- Closes the top of an 11 kV transformer bushing: it pulls the stem tight, presses the oil seal and seats the cable lug.
- Datum: the porcelain's top face, 60 mm in diameter.
- The porcelain's mouth is 27.1 mm wide and 6 mm deep, then narrows as a cone. A rubber ring of 6 mm cord lies in the cone round the stem, its top 5.4 mm below the datum.
- The stem's head bears under the porcelain. Its M12 thread runs from 2 mm below the datum to 65 mm above; the plain shank below is 11.1 mm.
- A cable lug 3 mm thick and 26 mm wide lies on the cap under an M12 nut 10.8 mm high.
- Current: 26 A.
- Oil stands below the ring, at up to 0.3 bar; damp air is outside.
- 360 a year.

Three jobs meet on one thread here, so I make the cap as a single turned piece. Brass C360 cuts cleanly, conducts the 26 A and does not rust in damp air.

A spigot 26.5 mm across and 6 mm long enters the porcelain's mouth with 0.3 mm all round. It pushes the rubber ring down the cone and against the stem, and the oil stays in.

The flange is 57.15 mm across and rests on most of the porcelain's top. That spreads the stem's pull over about 1850 mm² of a brittle material. Its upper edge is rounded to 8 mm.

The M12 thread runs through the 16 mm flange only. Inside the spigot the bore is opened to 13 mm, because the stem's thread runs out 2 mm below the porcelain's top and would jam there before the cap was down. Above the cap 49 mm of stem remain for the lug and its nut.

Two opposite flats, 50 mm across, are milled down the side of the flange. On a smooth round flange no spanner could pull the cap down or hold it while the lug's nut is tightened. Below the rounded edge the flats are 14.7 mm high in the middle. They cost little of the seat: a full round would rest on about 1990 mm².

The model, in CadQuery:

```python
"""HV cap."""

import cadquery as cq

HV_CAP_H = 16
HV_STEM_D = 11.112
HV_CAP_D = 57.15
HV_CAP_FLATS = 50
HV_CAP_RELIEF_D = 13
SEAL_SEAT = 8
GLAND_SPIGOT = 6

result = (
    cq.Workplane("XY")
    .circle(HV_CAP_D / 2)
    .extrude(HV_CAP_H)
    .edges(">Z")
    .fillet(8)
    .faces("<Z")
    .workplane()
    .circle((HV_STEM_D + 2 * SEAL_SEAT - 0.6) / 2)
    .extrude(GLAND_SPIGOT)
    .faces("<Z")
    .workplane()
    .hole(12)  # M12
    .faces("<Z")
    .workplane()
    .hole(HV_CAP_RELIEF_D, GLAND_SPIGOT)  # clears the run-out of the stem's thread
    .intersect(cq.Workplane("XY").box(HV_CAP_FLATS, 2 * HV_CAP_D, 4 * HV_CAP_H))  # two flats for a spanner
)
```
